Between a gearbox and a side wall runs a bare shaft at 1,404 r/min. It needs a fixed cover that can be slid away along the shaft when the parts are put together.

Datum: the gearbox's side face, measured toward the wall.
- The gearbox has a round nose, 94 mm across and 60 mm long, which may carry the cover.
- A turning coupling, 84 mm across, lies from 62 to 162 mm; beyond it the shaft is at most 50 mm.
- The wall stands at 510 mm. Gearbox and shaft are shifted along it to tension belts, so the cover must not rub there.
- The nose of the shaft's bearing housing, 91.5 mm across, comes through the wall to 501 mm. It doesn't turn, and is shifted with the shaft.
- At one end of that shift a plate's corner comes within 60 mm of the shaft's axis.
- Mud, rain and knocks.
- 50 a year.

The cover must go over an 84 mm coupling and stay inside a 60 mm radius. A tube 108 mm across with a 6 mm wall does both: its 96 mm bore slips over the gearbox's nose and leaves 6 mm round the coupling and 2.25 mm round the bearing housing's nose, and outside it keeps 6 mm from the plate's corner.

I saw it from S235 tube to 508 mm, 2 mm short of the wall, so it can travel with the gearbox. One M8 thread, 30 mm from the end and so midway along the nose, takes a set screw that stops it turning or sliding.

The 2 mm of play on a 60 mm nose is loose. If the screw slackened, the tube would tip until its far end, which laps the bearing housing's nose by 7 mm, lay on that nose, 2.25 mm off centre. At the coupling's far end that makes 1 + 1.25 x 102/448, or some 1.3 mm, which still misses it; the plate's corner, 6 mm away, is missed too.

The part in build123d (millimetres):

```python
"""Shaft tube."""

import math
from build123d import *

def polar(r, angle, about=(0, 0)):
    return (about[0] + r * math.cos(math.radians(angle)), about[1] + r * math.sin(math.radians(angle)))


WIDTH = 1200
INNER = WIDTH / 2
GEARBOX_W = 180
TUBE_D = 108
TUBE_WALL = 6
SHAFT_TUBE_L = INNER - GEARBOX_W / 2 - 2
SET_SCREW_AT = 30


def drill_plane(at, angle):
    """A face at that point, at z = 0, which looks toward the angle; its x runs along the tube."""
    return Plane(origin=(*at, 0), x_dir=(0, 0, 1), z_dir=(*polar(1, angle), 0))


def make_tube(d, bore, length):
    with BuildPart() as tube:
        with BuildSketch():
            Circle(d / 2)
            Circle(bore / 2, mode=Mode.SUBTRACT)
        extrude(amount=length)
    return tube.part


with BuildPart() as tube:
    add(make_tube(TUBE_D, TUBE_D - 2 * TUBE_WALL, SHAFT_TUBE_L))
    with Locations(drill_plane((TUBE_D / 2, 0), 0) * Pos(SET_SCREW_AT, 0)):
        Hole(4, 2 * TUBE_WALL)

result = tube.part
```
